Design the tyre for a stunt scooter's wheel: 100 mm across when finished and 24 mm wide, 40,000 a year.

It sits on an aluminium core, measured here from the wheel's centre. The rim is 74 mm in diameter and 24 mm wide. In its middle stands a rib, 84 mm in diameter and 8 mm wide, with fifteen 3 mm holes through it, parallel to the axle, on a 39.5 mm radius. The fork leaves 28 mm between its legs and 53 mm above the axle.

The wheel carries up to 1,000 N on hard ground. A metal brake rubs on the tread; with a friction of 0.8 at the ground, take 40 N m between tyre and core as the upper limit in braking. The tyre must not turn or peel off, even when the wheel lands sideways.

A stretched-on ring could creep under 40 N m, so I let the core hold the tyre by shape. Polyurethane (TPU) of 85A is injected round the primed rim. It resists wear and is firm enough to roll fast.

The melt runs through the rib's 15 holes and joins the two sides. Each peg would have to shear at both faces of the rib: 15 × 2 × 7.07 = 212 mm² at 39.5 mm radius. Braking then needs at most about 4.8 MPa, before counting the bond.

The tread is part of an ellipse that meets the rim exactly at its edges, 24 mm apart, so there is no lip to catch when the wheel slides sideways. The round crown lets the scooter lean. There are 8 mm of material over the rib, and up to 12 mm beside it, to wear and cushion. At 50 mm radius the crown clears the fork by 3 mm.

The model, in OpenSCAD:

```openscad
// Tyre.

$fn = 96;
TREAD_FN = 240;  // facets of the large radii
eps = 0.01;

WHEEL_D = 100;  // fork and brake take this size only
WHEEL_W = 24;
RIM_D = 74;
TREAD_A = 18;  // the tread is an ellipse that meets the rim's edges
TREAD_AT = WHEEL_D / 2 - TREAD_A;
TREAD_B = WHEEL_W / 2 / sqrt(1 - pow((RIM_D / 2 - TREAD_AT) / TREAD_A, 2));
RIB_D = 84;  // keys the tyre to the rim
RIB_W = 8;
ANCHORS = 15;  // the tyre runs through these holes in the rib, so it can neither turn nor peel
ANCHOR_D = 3;
ANCHOR_AT = (RIM_D + RIB_D) / 4;

module section() {
    difference() {
        translate([TREAD_AT, 0])
            scale([TREAD_A, TREAD_B])
                circle(r = 1, $fn = TREAD_FN);
        square([RIM_D, 2 * WHEEL_W], center = true);
        square([RIB_D, RIB_W], center = true);
    }
}

module anchors() {
    for (i = [0 : ANCHORS - 1])
        rotate([0, 0, i * 360 / ANCHORS])
            translate([ANCHOR_AT, 0, 0])
                cylinder(d = ANCHOR_D, h = RIB_W + 2 * eps, center = true);
}

module tyre() {
    union() {
        rotate_extrude($fn = TREAD_FN)
            section();
        anchors();
    }
}

tyre();
```
